- The opening through which a generator's diesel tank is filled, and the seat of its cap.
- It sits for good in a 68.4 mm hole in the tank's flat top, which is 2.66 mm thick.
- The bought cap has an internal thread of 72 x 3 mm, 14 mm deep. Its gasket seals on the neck's upper end.
- Below the thread the cap has a skirt with a bore of 78 mm. It ends 26 mm below the gasket face and must stay clear of the tank and of the weld.
- The cap is screwed on and off by hand, for years, and a fuel nozzle knocks against the neck.
- Pipes drip on it, and no water may get in.
- 300 pieces a year.

Thread, gasket face and spigot all have to run true to each other, so this is a turned part. Thick S235 tube saves boring out a solid bar, and the steel welds to the tank.

The neck stands 30 mm above the tank. The cap's skirt then ends 4 mm above the sheet, which leaves room for the weld. A 68 mm spigot centres the neck in its hole and ends flush with the sheet's underside. Above it a 76 mm shoulder, 10 mm high, rests on the sheet and stays 1 mm inside the skirt all round.

The thread is 14 mm long, like the cap's, with a 2 mm chamfer to start it. Below it a relief of 67.6 mm, deeper than the thread's root, lets the tool run out. The 60 mm bore leaves 3.8 mm of wall there, the thinnest place, which stands up to a nozzle's knocks. The thread is masked when the tank is powder coated.

The part in OpenSCAD (millimetres):

```openscad
// Filler neck.

$fn = 180;

EDGE = 1; // half the chamfer that starts the thread
TANK_T = 2.66;
FILLER_THREAD = 72;
FILLER_H = 30;
FILLER_SPIGOT = 68;
FILLER_D = 76;
FILLER_BORE = 60;
FILLER_RELIEF = [10, 16, 67.6]; // the relief: from, to, diameter

shoulder = FILLER_RELIEF[0];
run_out = FILLER_RELIEF[1];
relief = FILLER_RELIEF[2];

module neck() {
    rotate_extrude()
        polygon([
            [FILLER_BORE / 2, -TANK_T],
            [FILLER_SPIGOT / 2, -TANK_T],
            [FILLER_SPIGOT / 2, 0],
            [FILLER_D / 2, 0],
            [FILLER_D / 2, shoulder],
            [relief / 2, shoulder],
            [relief / 2, run_out],
            [FILLER_THREAD / 2, run_out],
            [FILLER_THREAD / 2, FILLER_H - 2 * EDGE],
            [FILLER_THREAD / 2 - 2 * EDGE, FILLER_H],
            [FILLER_BORE / 2, FILLER_H]
        ]);
}

neck();
```
